A hand-opened lid covers the dust box of a small floor robot and must lift off when upright; 200,000 are made a year. With y forward from the robot's centre and z up from the floor, in mm, it lies in a recess of radius 80.6 that ends ahead at y = 18.3 and has its floor at z = 37, flush with a deck at z = 45. It turns on two bars 2.2 thick at x = ±62, y = 13.3, z = 42.25, each free over 5.6 between cheeks that stop the open lid at 91 degrees, and is held at the rear by a keeper 7 wide, with its face at y = -80.6 and lower edge at z = 33, under a window in the recess floor (9 wide, from y = -80.6 to -77.2), beside a finger scoop 19 wide; it must also hold down the dust box's cover, top at z = 43, against 1.2 N from a foam seal.

The lid needs a clean top, a springy catch and hinge hooks in one piece, so it is moulded in ABS, 1.5 mm thick. Its radius of 80.3 leaves 0.3 mm to the rim. A skirt stands on the recess floor and carries a hand's push there.

The hooks are 5 mm wide with 2.5 mm jaws, open to the front at 45 degrees, so the upright lid lifts off its bars. The front skirt is cut back to swing clear.

The catch is a tongue of the skirt between two slits, 7 mm wide and about 1.1 thick. Its barb bites 0.8 mm behind the keeper. As the lid swings up, the barb moves out by another 0.3 mm, of which the hooks' play on their bars takes 0.15. So the tongue bends by about 1 mm over 10 mm of free length, to 1.5 x 1.1 x 1 / 10² = 1.7 % strain, acceptable for short openings. The barb is ramped both ways, so a pull opens it. A lip reaches 0.9 mm over the scoop for the finger. Two ribs 0.5 mm high touch the dust cover. Three small slides form the hook mouths and the barb.

CAD program (build123d, mm):

```python
"""Lid."""

from functools import cache
from math import radians, tan
from build123d import *

def both_sides(*spots):
    return [(side * x, y) for x, y in spots for side in (1, -1)]


SKIN = 1.5
THIN = 1.2
DRAFT = 0.7
CUT, KEEP, APART = Mode.SUBTRACT, Mode.INTERSECT, Mode.PRIVATE
BODY_R = 87.5
DECK_R = 80.3
BEVEL_R = 78
DECK_Z = 45
SEAM_Y = 17.8
TAB_W = 16
TAB_OUT = 0.9
TRAY_Z = 37
HINGE_X = 62
HINGE_Y = 13.3
HINGE_Z = 42.25
HOOK_W = 5
CATCH_Z = 33
CATCH_W = 7
CATCH_BARB = 1.25
CATCH_RAMP = 50
BIN_FRONT = 12.5
BIN_REAR = -64
BIN_TOP_Z = 41.8


def pad(sketch, z0, z1, mode=Mode.ADD, draft=DRAFT):
    """The sketch, drawn from z0 to z1 and narrowing by the draft on its way."""
    start = Plane((0, 0, z0), z_dir=(0, 0, z1 - z0))
    prisms = extrude(Pos(0, 0, z0) * sketch, abs(z1 - z0), dir=start.z_dir, mode=APART).solids()
    if draft:
        prisms = [prism.draft(prism.faces().filter_by(Plane.XY, reverse=True), start, draft) for prism in prisms]
    return Part(prisms) if mode == APART else add(prisms, mode=mode)


def along_x(sketch, x0, x1, mode=Mode.ADD):
    """A (y, z) sketch, drawn from x0 to x1."""
    return extrude(Plane.YZ.offset(x0) * sketch, x1 - x0, dir=(1, 0, 0), mode=mode)


def outline(points, rounds=None):
    """A polygon; rounds gives the radius at some of its corners, by their number."""
    area = sum(a[0] * b[1] - b[0] * a[1] for a, b in zip(points, [*points[1:], points[0]]))
    with BuildSketch() as sketch:
        Polygon(*(points if area > 0 else points[::-1]), align=None)
        for corner, radius in (rounds or {}).items():
            fillet(sketch.vertices().sort_by_distance((*points[corner], 0))[0], radius)
    return sketch.sketch


def boxes(length, width, spots=((0, 0),), corner=0, turn=0):
    with BuildSketch() as sketch:
        with Locations(*spots):
            RectangleRounded(length, width, corner, turn) if corner else Rectangle(length, width, turn)
    return sketch.sketch


def turned(profile, spots=((0, 0),), mode=Mode.ADD, rounds=None):
    """An (r, z) profile, revolved about an upright axis at each spot."""
    solid = revolve(Plane.XZ * outline(profile, rounds), Axis.Z, mode=APART)
    with Locations(*spots):
        return add(solid, mode=mode)


@cache
def make_lid():
    under, slot = DECK_Z - SKIN, 2 * (DECK_Z - SKIN - HINGE_Z)
    with BuildPart() as lid:
        turned([(0, under), (DECK_R - 2.3, under), (DECK_R - 1.3, under - 0.8), (DECK_R - 1.2, TRAY_Z), (DECK_R - 0.1, TRAY_Z),
                (DECK_R, under), (BEVEL_R, DECK_Z), (0, DECK_Z)])
        # front edge: rounded on top, its skirt cut back to swing clear of the tray
        with BuildPart(mode=KEEP):
            along_x(outline([(-BODY_R, TRAY_Z), (HINGE_Y, TRAY_Z), (SEAM_Y, under), (SEAM_Y, DECK_Z), (-BODY_R, DECK_Z)], {3: 1.2}), -BODY_R, BODY_R)
        # hooks, open to the front with their jaws at 45 degrees: the upright lid lifts off, and pushed past its stop it rides off unbroken
        throat, jaw_y, jaw_z = HINGE_Y - slot / 2, HINGE_Y + 0.4, HINGE_Z - 2.2
        hook = outline([(throat - THIN - 0.4, under), (throat - THIN, HINGE_Z - 1.05), (jaw_y - 0.8, jaw_z - 0.9), (jaw_y, jaw_z - 0.9), (jaw_y, jaw_z),
                        (throat, jaw_z + jaw_y - throat), (throat, under)], {1: 1.5, 5: 0.8})
        with BuildPart():
            along_x(hook, -BODY_R, BODY_R)
            pad(boxes(HOOK_W, 14, both_sides((HINGE_X, HINGE_Y))), under, TRAY_Z, KEEP)
        # finger lip
        with BuildSketch(mode=APART) as lip:
            with Locations((0, -DECK_R - TAB_OUT + 2)):
                Ellipse(TAB_W / 2 + 1.5, 2)
        pad(lip.sketch, under, under - THIN, draft=0)
        # catch: a tongue of the skirt between two slits; its barb bites 0.8 and is ramped both ways, so that a pull of about 6 N opens the lid
        pad(boxes(CATCH_W + 2.4, 6, [(0, -DECK_R)]), TRAY_Z, under - THIN, CUT)
        face, heel = -DECK_R + 0.1, CATCH_Z + 0.3
        crest = heel - CATCH_BARB / tan(radians(CATCH_RAMP))
        tongue = outline([(face, under - 1), (face, heel), (face - CATCH_BARB, crest), (face - CATCH_BARB, CATCH_Z - 0.95),
                          (face + 0.1, CATCH_Z - 2.3), (face + 1.05, CATCH_Z - 2.3), (face + 1.15, under - 1)])
        with BuildPart():
            along_x(tongue, -CATCH_W, CATCH_W)
            pad(boxes(CATCH_W, 6, [(0, -DECK_R)]), under, CATCH_Z - 3, KEEP)
        # ribs that hold the dust box down
        pad(boxes(THIN, 40, both_sides((25, (BIN_FRONT + BIN_REAR) / 2))), under, BIN_TOP_Z + THIN)
    return lid.part


result = make_lid()
```
